Two track rollers share a rocker under the middle of a rubber-track beam. Design its side plate; two carry each rocker, 800 a year.

Datum is the pivot. A 36 mm pivot tube passes through the plate and is joined to it. The roller axles have M16 ends and lie 70 mm before and behind the pivot, 44 mm below it. They must come out downward for service. A fixed 20 mm sleeve crosses 36 mm below the pivot and must stop the swing at 10° each way.

There is 7 mm between the roller's clamped stack and the beam's side. For the axles' nuts, each side of the beam has two arches of 43 mm radius, centred 64 mm before and behind the pivot and 42 mm below it. On the machine's side of the beam, a frame tube ends over the rear arch, with its underside 16 mm below the pivot. The beam's top is 38 mm above the pivot, and the next rollers start 170 mm away along the beam. Half the full machine, 3,700 N, can land on one roller of the pair. Expect mud and stones.

A flat plate does all of this, so it is laser cut from 6 mm S355, which leaves 1 mm of the 7 mm side room. The axles' washers and lock nuts stand about 23 mm out from the plate, in the beam's arches, and at full swing the 30 mm washers still clear the edge by 11 mm. The tightest place is under the frame tube: the rear axle rises to 31 mm below the pivot, and the corners of its nut, 14 mm from the axle's middle, pass about 1 mm under the tube. Welding can use that up, so the full swing must be tried before the track goes on.

Each axle sits at the closed upper end of a 16.5 mm slot that is open below. The roller drops out once its nuts are loose, and ground load pushes the axle into the closed end.

The stop is a curved slot of 36 mm radius, 20.5 mm wide, reaching 10° to each side. With all the load on one roller, each plate carries 1,850 N, and its axle lies 77 mm ahead of the pivot at full swing, so the sleeve takes about 1,850 × 77 / 36 = 4.0 kN from each plate. On 20 × 6 mm that is 33 MPa.

The pivot hole is 36.3 mm, for an easy fit before welding. The weld goes on the inner face only, since a bead outside would foul the beam. At least 7 mm of steel stays between the hole and the curved slot. The outline is 208 mm long and reaches 28 mm above the pivot, with 10 mm corner radii.

The model, in CadQuery:

```python
"""Rocker plate. About its pivot. The stop sleeve runs in the curved slot."""

import math

import cadquery as cq

CLEAR = {3: 3.4, 4: 4.5, 5: 5.5, 6: 6.6, 8: 9, 10: 11, 12: 13.5, 16: 16.5}  # clearance holes
TRACK_T = 20
TREAD_H = 12
ROLLER_D = 80
ROLLER_Z = TREAD_H + TRACK_T + ROLLER_D / 2
ROCKER_ARM, ROCKER_Z, ROCKER_SWING = 70, 116, 10
ROCKER_STOP_Z = 80
ROCKER_TUBE_D = 36
STOP_SLEEVE_D = 20
AXLE_THREAD = 16
PLATE_T = 6


def both_sides(points):
    """The points of one half and, backward, their mirror images."""
    return [*points, *[(-u, v) for u, v in reversed(points)]]


drop = ROLLER_Z - ROCKER_Z

# curved slot: centreline radius, half width, inner and outer radii
slot_r = ROCKER_Z - ROCKER_STOP_Z
half_w = (STOP_SLEEVE_D + 0.5) / 2
inner, outer = slot_r - half_w, slot_r + half_w
s, c = math.sin(math.radians(ROCKER_SWING)), math.cos(math.radians(ROCKER_SWING))
tip_x, tip_y = slot_r * s + half_w * c, -slot_r * c + half_w * s

result = (
    cq.Workplane("XY")
    .polyline(both_sides([(88, drop - 23), (104, drop - 8), (104, drop + 24), (76, 6), (25, 28)]))
    .close()
    .extrude(PLATE_T)
    .edges("|Z")
    .fillet(10)
    .faces(">Z")
    .workplane(origin=(0, 0, 0))
    .hole(ROCKER_TUBE_D + 0.3)
    # axle slots, open at the lower edge
    .pushPoints([(-ROCKER_ARM, drop - 20), (ROCKER_ARM, drop - 20)])
    .slot2D(40 + CLEAR[AXLE_THREAD], CLEAR[AXLE_THREAD], 90)
    .cutBlind(-PLATE_T)
    # curved slot for the stop sleeve
    .moveTo(-outer * s, -outer * c)
    .threePointArc((0, -outer), (outer * s, -outer * c))
    .threePointArc((tip_x, tip_y), (inner * s, -inner * c))
    .threePointArc((0, -inner), (-inner * s, -inner * c))
    .threePointArc((-tip_x, tip_y), (-outer * s, -outer * c))
    .close()
    .cutBlind(-PLATE_T)
)
```
